The take-off button on a toy's remote, and its twin on the other side, press on tactile switches. Heights are from the circuit board's top.

The switch's plunger is Ø3.5 and ends at 9.5 mm. It moves 0.25 mm at 1.6 N and springs back by itself. The switch's body reaches 3.7 mm. The remote's face lies between 16.2 and 18 mm, with a Ø9.4 hole over the switch. The cap is set on the plunger first, and the face comes down over it.

It must never fall out through the face, and the closed case must never hold the switch down, even with mouldings at their limits. Number needed: 400,000 a year.

Nothing here needs fastening, because switch and face trap the cap between them. It is a loose ABS moulding, round, so it can go in at any angle.

The head is 8.8 mm across, with 0.3 mm of room all round in the hole, and stands 2 mm above the face. A flange of 10.8 mm behind the face keeps it in. Pushed fully to one side, it still overlaps the hole's edge by 0.4 mm. The flange's top lies at 15.5 mm, 0.7 mm below the face, so stacked tolerances don't press the switch.

The head is hollowed from below to Ø5.2, which leaves 1.8 mm at the sides and on top. With only a 2.4 mm bore up the middle it would be solid round the bore, 3.2 mm thick and 5.5 mm deep, and the visible face would sink there.

The stem is a cross of two ribs, 5.8 mm wide, that run up to the top. They are 0.9 mm thick at the foot and, with half a degree of draft on each side, 1.1 mm at the top. That is 0.6 of the wall they meet, which keeps any sink over them slight. The ribs stop on the plunger at 9.5 mm, and a 3.8 mm notch in their lower ends reaches 2.2 mm down over it and fits loosely. They end at 7.3 mm, far above the switch's body.

The model, in CadQuery:

```python
"""Large button. Here z = 0 is the remote's back, and the circuit board's top lies at DECK, 12 mm above it."""

import cadquery as cq

FACE = 30
SKIN = 1.8
LARGE_D = 8.8
HEAD_WALL = 1.8
BUTTON_TOP = 32
FLANGE = 1
FLANGE_T = 1
FLANGE_TOP = FACE - SKIN - 0.7
STEM_D = 5.8
STEM_RIB = 0.9  # at the foot
STEM_GRIP = 2.2
TACT_H = 9.5
PLUNGER_D = 3.5
DECK = 12


def button(d):
    """It sits loosely over its switch's plunger, and its flange keeps it behind the face."""
    seat, bore, under = DECK + TACT_H, PLUNGER_D / 2 + 0.15, FLANGE_TOP - FLANGE_T
    foot, roof, hollow = seat - STEM_GRIP, BUTTON_TOP - HEAD_WALL, d / 2 - HEAD_WALL
    rib = (  # it thickens upward, so that it leaves the mould
        cq.Workplane("XY", origin=(0, 0, foot))
        .rect(STEM_D, STEM_RIB)
        .workplane(offset=roof + 0.1 - foot)
        .rect(STEM_D + 0.2, STEM_RIB + 0.2)
        .loft(ruled=True)
    )
    side = (
        cq.Sketch()
        .polygon([
            (0, BUTTON_TOP), (d / 2 - 0.05, BUTTON_TOP - 0.3), (d / 2, FLANGE_TOP), (d / 2 + FLANGE, FLANGE_TOP), (d / 2 + FLANGE, under), (hollow, under),
            (hollow - 0.07, roof), (0, roof), (0, BUTTON_TOP),
        ])
        .vertices(">>Y[-2]")
        .fillet(0.7)
    )
    cap = cq.Workplane("XZ").placeSketch(side).revolve(360, (0, 0, 0), (0, 1, 0))
    # the stem is a cross, so that no thick lump backs the face
    cap = cap.union(rib).union(rib.rotate((0, 0, 0), (0, 0, 1), 90))
    notch = (  # notch for the plunger
        cq.Workplane("XZ")
        .polyline([(0, foot), (bore + 0.3, foot), (bore + 0.02, foot + 0.3), (bore, seat), (0, seat)])
        .close()
        .revolve(360, (0, 0, 0), (0, 1, 0))
    )
    return cap.cut(notch)


def make_large_button():
    return button(LARGE_D)


result = make_large_button()
```
